Design the folding blade for the rotors of a spray drone that turn anticlockwise, seen from above. Two blades make a propeller.

Datum: the blade's pivot, 33 mm from the shaft.

- Pivot: an upright bush, 7.96 mm outside, between two plastic washers 24 mm across that stand 8.25 mm apart.
- A wave spring, 19 by 15 mm, lies on the blade's upper side under the washer and needs 1.85 mm of height.
- The hub's raised middle begins 13 mm from the pivot, toward the shaft. The blade must swing 90 degrees each way past it.
- Folded back along the arm, the blade must end before the arm's hinge, 355 mm from the shaft.
- Full thrust: 64 N a blade at 3,900 rpm, with 2.5 N m about the shaft.
- Blades must match in weight and shape, and stand sun, drift and dust.
- 1,200 a year.

Matched, twisted blades at 1,200 a year call for a mould. Glass-filled nylon, PA6-GF30, is stiff for its weight and wears well on a pivot.

The blade reaches 335 mm from the pivot, short of the arm's hinge. Its chord is widest, 69 mm, or 66 seen from above, at 90 mm out; the pitch falls from 18 degrees to 7.5 at the tip. Its edges are 0.9 mm thick, so that they fill.

The eye is 25 mm across, which clears the hub's middle, and 8 mm thick with an 8.2 mm bore. A groove 1.6 mm deep in each face cores it out, and the upper one houses the spring. At about 64 g, centred 163 mm from the shaft, the blade pulls 0.064 × 0.163 × 408² = 1.7 kN, or 27 MPa on the bush.

The root is the weak spot. Thrust acts some 200 mm beyond the neck's run-out: 13 N m on an aerofoil 35 mm wide and 5.9 mm at its thickest. Its section modulus is only about 95 mm³, which makes 135 MPa before spin straightens the blade, and damp PA6-GF30 breaks near 110. So the blade lives by its own pull. Against 1.7 kN, the thrust lifts it by only 64 / 1,700 = 0.038 rad, which leaves about 0.038 × √(6,000 MPa × 320 mm⁴ × 1,700 N) = 2,200 N mm at the root: 23 MPa, and 11 more from the pull.

A neck that stops square, 19 mm from the pivot, leaves a sharp step up to 3 mm high where the aerofoil is only 25 mm wide, and multiplies the stress there. So from that point the neck sinks into the blade over 15 mm, falling at most 1 mm in 3, and leaves no step across the pull. The blade needs a spin test.

The model, in CadQuery:

```python
"""Blade CCW."""

import math
import cadquery as cq

EYE_T = 8
EYE_HALF = 13
BUSH_D = 8
NECK_T, NECK_END, EYE_GROOVE, EYE_GROOVE_DEPTH = 6.4, 19, (7.3, 9.9), 1.6  # a groove in each face cores the eye out
NECK_SUNK = 38  # the neck slopes on to this station inside the blade, and is under its skin from 34
BLADE_ROWS = (
    (12, 11, -11, 0, 5.8, 0, 0), (22, 12.8, -13.2, 3, 6.2, 0, 0), (34, 15.5, -19.5, 10, 5.9, 0, 0.4), (48, 19, -33, 16, 5, 0, 1.2),
    (66, 23, -41, 18, 4.5, 0, 1.8), (90, 25, -41, 17.5, 4.3, 0, 2.1), (125, 25, -38, 15.5, 4, 0.3, 2.1), (165, 24, -33, 13, 3.7, 0.8, 1.9),
    (205, 22, -28, 11, 3.3, 1.4, 1.7), (245, 19.5, -23, 9.5, 2.9, 2, 1.4), (280, 17, -19, 8.5, 2.5, 2.7, 1.2), (305, 14.5, -16, 8, 2.2, 3.3, 1),
    (321, 12.5, -13.5, 7.5, 2, 3.7, 0.8), (330, 10, -10.5, 7.5, 1.8, 3.9, 0.5), (335, 6, -6.5, 7.5, 1.6, 4, 0.2),
)
BLADE_LAND = 0.9  # thickness of the leading and trailing edges


def blade_row(x):
    """The blade's sizes at any station, on a smooth curve through the listed ones."""
    k = max(i for i, row in enumerate(BLADE_ROWS[:-1]) if row[0] <= x)
    before, near, far, after = (BLADE_ROWS[min(max(i, 0), len(BLADE_ROWS) - 1)] for i in range(k - 1, k + 3))
    span = far[0] - near[0]
    t = (x - near[0]) / span
    return [(1 - t) ** 2 * ((1 + 2 * t) * b + t * span * (c - a) / (far[0] - before[0]))
            + t**2 * ((3 - 2 * t) * c + (t - 1) * span * (d - b) / (after[0] - near[0]))
            for a, b, c, d in zip(before, near, far, after)]


BLADE_ROOT, BLADE_TIP, BLADE_STEPS = BLADE_ROWS[0][0], BLADE_ROWS[-1][0], 32
BLADE_SECTIONS = [blade_row(BLADE_ROOT + (BLADE_TIP - BLADE_ROOT) * math.sin(math.pi / 2 * k / BLADE_STEPS) ** 2)
                  for k in range(BLADE_STEPS + 1)]  # closer toward both ends


def blade_point(row, sense, share, lift=0.0):
    """On a blade's arched chord, share of the way from the leading to the trailing edge."""
    x, lead, trail, angle, _, rise, arch = row
    y = lead + (trail - lead) * share
    return (x, sense * y, rise + y * math.tan(math.radians(angle)) + 4 * arch * share * (1 - share) + lift)


AEROFOIL = ((0, 0), (0.04, 0.42), (0.13, 0.8), (0.3, 1), (0.55, 0.82), (0.8, 0.42), (1, 0))  # share of the chord, share of the thickness


def blade_section(row, sense):
    camber = 0.5 + 0.35 * min(row[3] / 6, 1)  # the share of the thickness that lies over the chord
    faces = [[cq.Vector(*blade_point(row, sense, s, side * (BLADE_LAND / 2 + t * part * (row[4] - BLADE_LAND)))) for s, t in AEROFOIL]
             for side, part in ((1, camber), (-1, 1 - camber))]
    back, belly = (cq.Edge.makeSpline(points, parameters=[math.sqrt(s) for s, _ in AEROFOIL]) for points in faces)
    return cq.Wire.assembleEdges([back, cq.Edge.makeLine(faces[0][-1], faces[1][-1]), belly, cq.Edge.makeLine(faces[1][0], faces[0][0])])


def neck_run_out(sense):
    """The neck's slope, from its full section to a thin strip along the chord inside the blade."""
    y, z, row = EYE_HALF - 0.5, NECK_T / 2, blade_row(NECK_SUNK)
    full = [(sense * y, -z), (sense * y, z), (-sense * y, z), (-sense * y, -z)]
    strip = [blade_point(row, sense, share, lift)[1:] for share, lift in ((0.12, -0.3), (0.12, 0.3), (0.7, 0.3), (0.7, -0.3))]
    return (
        cq.Workplane("YZ")
        .workplane(offset=NECK_END).polyline(full).close()
        .workplane(offset=NECK_SUNK - NECK_END).polyline(strip).close()
        .loft()
    )


def blade(sense):
    """A folding blade along +x from its pivot; sense 1 leads with its +y edge."""
    eye = EYE_HALF - 0.5
    groove = cq.Workplane("XY").circle(EYE_GROOVE[1]).circle(EYE_GROOVE[0]).extrude(EYE_GROOVE_DEPTH)
    return (
        cq.Workplane("XY")
        .polyline([(0, 0.5 - eye), (8, -eye), (NECK_END, -eye), (NECK_END, eye), (8, eye), (0, eye - 0.5)])
        .close()
        .extrude(NECK_T / 2, both=True)
        .union(neck_run_out(sense))
        .union(cq.Workplane(obj=cq.Solid.makeLoft([blade_section(row, sense) for row in BLADE_SECTIONS])))
        .union(cq.Workplane("XY").circle(eye).extrude(EYE_T / 2, both=True))
        .cut(groove.translate((0, 0, EYE_T / 2 - EYE_GROOVE_DEPTH)))
        .cut(groove.translate((0, 0, -EYE_T / 2)))
        .cut(cq.Workplane("XY").circle((BUSH_D + 0.2) / 2).extrude(EYE_T, both=True))
    )


result = blade(1)
```
